Where a gate valve's stem leaves the bonnet, one insert must take its closing thrust and give its seals a clean bore. Heights are from the top of the bonnet's neck.

- Stem: 19.9 mm, turning at 5 rpm. A 30 mm collar, chamfered to 29, has its top at +2 and needs 0.3 mm end play. Three 16 × 2.5 O-rings, in 16 mm grooves, sit at +13, +20 and +27. The insert is lowered over the fitted stem.
- Neck: bored 36 mm, 9 deep, with a 40 mm rebate 3 deep at the top. An O-ring 36 × 2.5 in the rebate must seal against the insert.
- Gland: iron, holds the insert down; room for 37 mm diameter up to +6 and 26 mm up to +37. It must be centred on the neck and kept dry.
- Load: 13 kN upward.
- Water at 16 bar, up to 80 °C; 2,000 a year.

A coated iron gland would be a poor surface for both a turning collar and O-rings. A bronze bush serves both and keeps the water away from the iron. It is turned from tube, with the pilot, thrust face and seal bore cut in one chucking, so they run true.

The collar meets the thrust face at +2.3, which leaves the 0.3 mm of play. The face bears between 21.4 and 29 mm diameter, so 13 kN gives 13,000/301 = 43 MPa. A shoulder behind it passes the thrust to the gland.

The 20 mm bore squeezes the stem's O-rings by 20%. Free, they measure 21 mm, so the bore starts at 21.4 and narrows over 2 mm; a sharp edge would cut them.

Below, a skirt of 35.95 mm fits the neck's bore. It centres the gland and gives the outer O-ring its sealing surface. The upper sleeve, 25.04 mm outside, is a press fit in the gland.

The model, in FreeCAD:

```python
"""Seal bush."""

import FreeCAD as App
import Part
from FreeCAD import Vector


def land(d, z0, z1, start=0, end=0):
    """A length of one diameter in a turned outline, with chamfers (negative in a bore)."""
    return [(d - 2 * start, z0)] * bool(start) + [(d, z0 + abs(start)), (d, z1 - abs(end))] + [(d - 2 * end, z1)] * bool(end)


NECK_TOP = 277
GLAND_TOP = 296
COLLAR_D = 30
COLLAR_T = 8
THRUST_T = 3
NECK_SEAT = 9
PILOT_D = 36
SLEEVE_D = 25
PRESS = 0.04
RUN = 0.05
PLAY = 0.3  # end play of shafts
GLAND_H, GLAND_SEAT = GLAND_TOP - NECK_TOP, 2 * THRUST_T + COLLAR_T + PLAY - NECK_SEAT
GLAND_SPIGOT_H = 18
STEM_D = 20
BUSH_FOOT, BUSH_THRUST, BUSH_TOP = 0.5 - NECK_SEAT, GLAND_SEAT - THRUST_T, GLAND_H + GLAND_SPIGOT_H
SEAL_BUSH = ([(PILOT_D - 1.4, BUSH_FOOT)] + land(PILOT_D - RUN, BUSH_FOOT + 2, GLAND_SEAT, 0, 0.3) + land(SLEEVE_D + PRESS, GLAND_SEAT, BUSH_TOP, 0, 0.5),
             land(COLLAR_D + 1, BUSH_FOOT, BUSH_THRUST, -0.5) + [(STEM_D + 1.4, BUSH_THRUST)] + land(STEM_D, BUSH_THRUST + 2, BUSH_TOP))


def turned(outside, inside):
    """A round solid from its outside and its bore, each as (diameter, z) from the bottom up."""
    points = [Vector(d / 2, 0, z) for d, z in [*outside, *reversed(inside)]]
    profile = Part.Face(Part.makePolygon(points + points[:1]))
    return profile.revolve(Vector(0, 0, 0), Vector(0, 0, 1), 360)


result = turned(*SEAL_BUSH)
Part.show(result)
```
